Two electric push rods lie end to end along the floor of a sealed bay in a firefighting robot, one for each leg of that side, and both need a common rear mount. From the mount's middle and the floor, their 8 mm pins sit at ±49 mm and 32 mm up, in eyes 20 mm wide. In normal use each rod pulls outward with up to 3,000 N. When a wheel hits something, its rod must be able to move 18 mm inward against a gas spring between the two eyes, 24.9 mm in diameter and 80 mm long, which resists with 2,150 to 2,950 N. Three M6 screws on bonded sealing washers hold the mount from below, through 6.6 mm holes in the 3 mm floor, at 0 and ±38 mm along the bay. The yearly need is 240.

The pulls of the two rods oppose each other, so the best mount is one solid block that carries the force straight from pin to pin. It is milled from 6061-T6, 119 mm long, 38 mm wide and 48 mm high.

A 25 mm bore runs the full length at pin height and holds the gas spring in a 32 mm web at the middle. From each end a pocket 20.4 mm wide takes a rod's eye.

Each pin stands in slots through both cheeks, which let it travel from 49 to 31 mm. The pull keeps it at the outer end; a blow drives it inward, and the spring takes about 2,500 N × 18 mm = 45 J.

The bore thins each cheek to 6.5 mm at the pin. There 3,000 N gives 3,000 / (2 × 6.5 × 8) = 29 MPa of bearing pressure. In a blow the spring also pushes the other rod's eye outward, so that rod's pin can bring 3,000 + 2,950 = 5,950 N, or 57 MPa, still far below the alloy's yield strength of about 275 MPa. No pull opposes this force in the block, so the three base screws take it into the floor, with about 2,000 N of shear each, or 99 MPa. As it acts 32 mm above the floor, it also tips the block about its end with 5,950 N × 32 mm = 190 N m. The screw farthest from that end is pulled with 190,000 × 97.5 / (97.5² + 59.5² + 21.5²) = 1,370 N, or 68 MPa. Together that makes √(68² + 3 × 99²) = 185 MPa, below the 210 MPa at which even the softest A2 stainless screws yield. The same moment bends the 3 mm floor, so a drop test must show that the floor keeps its shape. Outside the slot 6.5 mm of metal remains. Three M6 threads in the base are blind, so no water comes up through the block; the sealing washers under the screws' heads keep it from creeping in beneath.

The part in OpenSCAD (millimetres):

```openscad
// Rod anchor. The robot's weight pulls the rear pins of a side's two push rods to the outer ends of its slots. A blow that folds a leg inward drives that pin
// along its slot against the gas spring between them: 2150 to 2950 N over 18 mm take 45 J, and with tyre and lift 48 J, a leg's share at 1.79 m/s.

$fn = 96;

SIDES = [-1, 1];
ANCHOR_X = 49;
ANCHOR_H = 32;
ANCHOR_W = 38;
ANCHOR_SLOT = 19;
ANCHOR_SCREWS = [-38, 0, 38];
GAS_D = 24.9;
RELIEF = 18;
end = ANCHOR_X + 10.5;
eps = 0.01;


// A rectangle with rounded corners, centred.
module rounded_rectangle(size, r) {
    offset(r = r)
        square([size[0] - 2 * r, size[1] - 2 * r], center = true);
}

// A slot along x, with that distance between the centres of its ends.
module slot(length, d) {
    hull()
        for (s = SIDES)
            translate([s * length / 2, 0])
                circle(d = d);
}

// Blind thread that goes up from z = 0, with the tap drill two pitches deeper and ending in the drill's point.
module tapped(d, depth, pitch) {
    drill = d - pitch;
    bottom = depth + 2 * pitch;
    rotate_extrude()
        polygon([
            [0, -eps],
            [d / 2, -eps],
            [d / 2, depth],
            [drill / 2, depth],
            [drill / 2, bottom],
            [0, bottom + drill / 2 / tan(59)]
        ]);
}

module body() {
    top = ANCHOR_H + 16;
    chamfer = 4;
    rotate([90, 0, 0])
        linear_extrude(height = ANCHOR_W, center = true)
            polygon([
                [-end, 0],
                [end, 0],
                [end, top - chamfer],
                [end - chamfer, top],
                [-end + chamfer, top],
                [-end, top - chamfer]
            ]);
}


difference() {
    body();

    // Gas spring
    translate([0, 0, ANCHOR_H])
        rotate([0, 90, 0])
            cylinder(d = GAS_D + 0.1, h = 2 * end + 2 * eps, center = true);

    for (s = SIDES) {
        // Push rods
        translate([s * end, 0, ANCHOR_SLOT])
            linear_extrude(height = ANCHOR_H)
                rounded_rectangle([2 * (end - 16), 20.4], 8);

        // Rear pins
        translate([s * (ANCHOR_X - RELIEF / 2), 0, ANCHOR_H])
            rotate([90, 0, 0])
                linear_extrude(height = ANCHOR_W + 2 * eps, center = true)
                    slot(RELIEF, 8.05);
    }

    // M6 screws from below
    for (x = ANCHOR_SCREWS)
        translate([x, 0, 0])
            tapped(6, 13.5, 1);
}
```
